Loose metal parts, up to 30 mm long, ride up a belt at 45 degrees and can tumble off its right side once they leave the hopper's funnel. Design the wall that keeps them on.

Distances run up the belt from the tail roller's axis, square to it from the rollers' centreline, and sideways from the belt's middle. The side plate's edge, 33 mm above the centreline, offers a seat from 60 to 80 sideways and ends at 270. It has M4 threads at 130 and 240, 70 sideways. The well's wall below is flush at 54, and the cleats' tips run 35 above the centreline. Parts drop off round the head roller at 296. Its rims, 54 mm across, lie 52 to 56 sideways, and it moves out by up to 12 mm to tighten the belt.

The funnel's upright back wall has its rear face 19.5 mm behind the tail axis. Its rim overhangs 274 mm above that axis. Sixty a year.

Parts knock and rub against this wall all day, so it is 1.5 mm stainless steel, left bare. It is one laser-cut blank with one fold: a wall beside the belt, and a flange that lies on the side plate's edge. Two 4.5 mm holes in the flange take M4 screws.

The wall's inner face is 54 mm from the belt's middle, flush with the well below, so there is no ledge to catch a part.

Seen from the side the wall is a triangle with a tongue at its upper end. Its front edge stands upright, 0.5 mm behind the funnel's back wall, which leaves no gap for a part. The triangle's top is level, 249 mm above the tail axis and under the funnel's rim. That makes it highest where parts come out in a heap, and lower toward the head.

The triangle and the flange run on to 309 mm, past the head roller's axis. But the belt's face, 27 mm from that axis, climbs on to a crest at 296 + 27 × sin 45° = 315 mm, so they alone would end 6 mm short of where parts tip over, and 18 mm short once the roller is fully out. So the tongue runs on past the flange's end to 340 mm, from 15 to 60 mm above the centreline. It rises higher than the funnel's rim, but more than 140 mm behind the funnel. A notch 2 mm wide relieves the end of the fold, and 20 mm of wall above the notch holds the tongue.

The tongue is cut away to a radius of 30 mm about the roller's outermost axis, at 308 mm, and so clears the rims by 3 mm. With the roller at 296 mm, 10 mm stays open above the belt at the crest, which is too low for the flattest part, a nut 11 mm high.

The model, in CadQuery:

```python
"""Right guide."""

import cadquery as cq

CLEARANCE = {3: 3.4, 4: 4.5, 5: 5.5, 6: 6.6, 8: 9}
SHEET = 1.5
SIDE_GAP = 120
SIDE_T = 20
TAIL_Z = 221
INCLINE = 45
BOOM_W = 66
MOUTH_Y = (-352, 18)
THROAT_W = 108
GUIDE_TOP, GUIDE_SCREW_S = 470, (130, 240)
GUIDE_TONGUE, GUIDE_NOTCH = (340, 15, 60), (2, 40)  # past the belt's crest: its end, foot and top; the fold's relief: its width and top
ROLLER_OUT, ROLLER_ROOM = 308, 30  # the head roller's outermost axis, and the radius left free for its rims

BOOM = cq.Location((0, 0, TAIL_Z), (1, 0, 0), INCLINE)  # y runs up the belt
SIDE_IN, SIDE_OUT = SIDE_GAP / 2, SIDE_GAP / 2 + SIDE_T
FLANGE_X = SIDE_IN + SIDE_T / 2


def along_boom(y, z):
    spot = (BOOM.inverse * cq.Location((0, y, z))).toTuple()[0]
    return spot[1], spot[2]


GUIDE_PEAK, GUIDE_ROOT = along_boom(MOUTH_Y[1] + SHEET + 0.5, GUIDE_TOP), BOOM_W / 2 + 10
GUIDE_START, GUIDE_END = [GUIDE_PEAK[0] + side * (GUIDE_PEAK[1] - GUIDE_ROOT) for side in (-1, 1)]

wall, seat = THROAT_W / 2, BOOM_W / 2
start, end, root, peak = GUIDE_START, GUIDE_END, GUIDE_ROOT, GUIDE_PEAK
(tip, foot, top), (gap, notch) = GUIDE_TONGUE, GUIDE_NOTCH
tongue = [(end, notch), (end + gap, notch), (end + gap, foot), (tip, foot), (tip, top), (sum(peak) - top, top)]  # back to the level top

fold = (
    cq.Workplane("XZ", origin=(0, start, 0))
    .moveTo(wall, root)
    .lineTo(wall, seat + 2 * SHEET)
    .tangentArcPoint((wall + 2 * SHEET, seat), relative=False)
    .lineTo(SIDE_OUT, seat)
    .lineTo(SIDE_OUT, seat + SHEET)
    .lineTo(wall + 2 * SHEET, seat + SHEET)
    .tangentArcPoint((wall + SHEET, seat + 2 * SHEET), relative=False)
    .lineTo(wall + SHEET, root)
    .close()
    .extrude(start - end)
)
web = (
    cq.Workplane("YZ", origin=(wall, 0, 0))
    .polyline([(start, root), (end, root), *tongue, peak])
    .close()
    .extrude(SHEET)
)
rims = (  # clear of the roller's rims
    cq.Workplane("YZ", origin=(wall, 0, 0))
    .moveTo(ROLLER_OUT, 0)
    .circle(ROLLER_ROOM)
    .extrude(SHEET)
)
screws = (
    cq.Workplane("XY", origin=(0, 0, seat))
    .pushPoints([(FLANGE_X, s) for s in GUIDE_SCREW_S])
    .circle(CLEARANCE[4] / 2)
    .extrude(SHEET)
)

result = fold.union(web).cut(rims).cut(screws)
```
